On a vertical trip rod, 16 mm across, we need a finger that presses a switch roller down and then slides past it. The rod runs in a 25 mm tube. The finger comes out through a 9 mm slot and is held by a radial M4 screw in the rod. Higher up it passes a 40 mm collar that has a 13 mm gap over the slot.

Seen from above, turn 51° clockwise from the slot: the roller's axle lies parallel to that line. The roller is 17.5 mm across and fills 25 to 32.5 mm from the rod's axis. When the switch opens, its centre is 3.1 mm off the line, on the slot's side. At full swing its near side is 10.5 mm off. Force about 10 N. Outdoors, 300 a year.

The finger must leave through the slot but work 51° further round, so it is a hook, laser-cut from 10 mm S235 plate.

Its neck is 8 mm wide, with 0.5 mm on each side in the slot. A 4.5 mm hole runs lengthwise through it for the M4 screw, leaving 1.75 mm of steel at each side; it is drilled in a jig for that reason. The neck's inner end lies on the rod.

Outside the tube an arm curves round between radii of 21.2 and 25.4 mm, which clears the collar by 1.2 mm. It ends in a pad 9 mm wide that reaches 31.5 mm out, so 6.5 mm of the roller's width rests on it.

The pad's side lies 6.8 mm off the line. The roller can swing to 10.5 mm, so it slips past with lever travel to spare.

The part in CadQuery (millimetres):

```python
"""Dog. Its neck passes through the guide tube's slot, its arm clears the open collar, and its pad meets the roller."""

import math
import cadquery as cq

CLEAR = {3: 3.4, 4: 4.5, 5: 5.5, 6: 6.6, 8: 9, 10: 11, 12: 13}
SLOT_AZ = -28
TRIP_D = 16
LOWER_AZ = 11
LEVER_AT = 41
LEVER_L = 38
ROLLER_D = 17.5
LOWER_LEVER = 48
DOG_T, DOG_NECK, DOG_INNER, DOG_ARM, DOG_OUTER, DOG_PAD, DOG_SEAT = 10, 8, 21.2, 25.4, 31.5, 9, 27.5
DOG_FLANK = LEVER_AT - LEVER_L * math.cos(math.radians(LOWER_LEVER)) - ROLLER_D / 2


def polar(r, azimuth):
    a = math.radians(azimuth)
    return (r * math.cos(a), r * math.sin(a))


turn = LOWER_AZ - SLOT_AZ

pad = (
    cq.Workplane("XY")
    .transformed(rotate=(0, 0, turn))
    .center(DOG_FLANK - DOG_PAD / 2, -DOG_OUTER / 2)
    .rect(DOG_PAD, DOG_OUTER)
    .extrude(DOG_T / 2, both=True)
)
neck = (
    cq.Workplane("XY")
    .center(DOG_SEAT / 2, 0)
    .rect(DOG_SEAT, DOG_NECK)
    .extrude(DOG_T / 2, both=True)
)

dog = (
    cq.Workplane("XY")
    .lineTo(DOG_ARM, 0)
    .threePointArc(polar(DOG_ARM, (turn - 90) / 2), polar(DOG_ARM, turn - 90))
    .close()
    .extrude(DOG_T / 2, both=True)
    .union(pad)
    .cut(cq.Workplane("XY").circle(DOG_INNER).extrude(DOG_T, both=True))
    .union(neck)
    .cut(cq.Workplane("XY").circle(TRIP_D / 2).extrude(DOG_T, both=True))
)
dog = (
    dog.edges("|Z")
    .edges(cq.selectors.NearestToPointSelector((DOG_INNER, -DOG_NECK / 2, 0)))
    .fillet(2)
)
dog = dog.cut(cq.Workplane("YZ").circle(CLEAR[4] / 2).extrude(DOG_OUTER))

result = dog
```
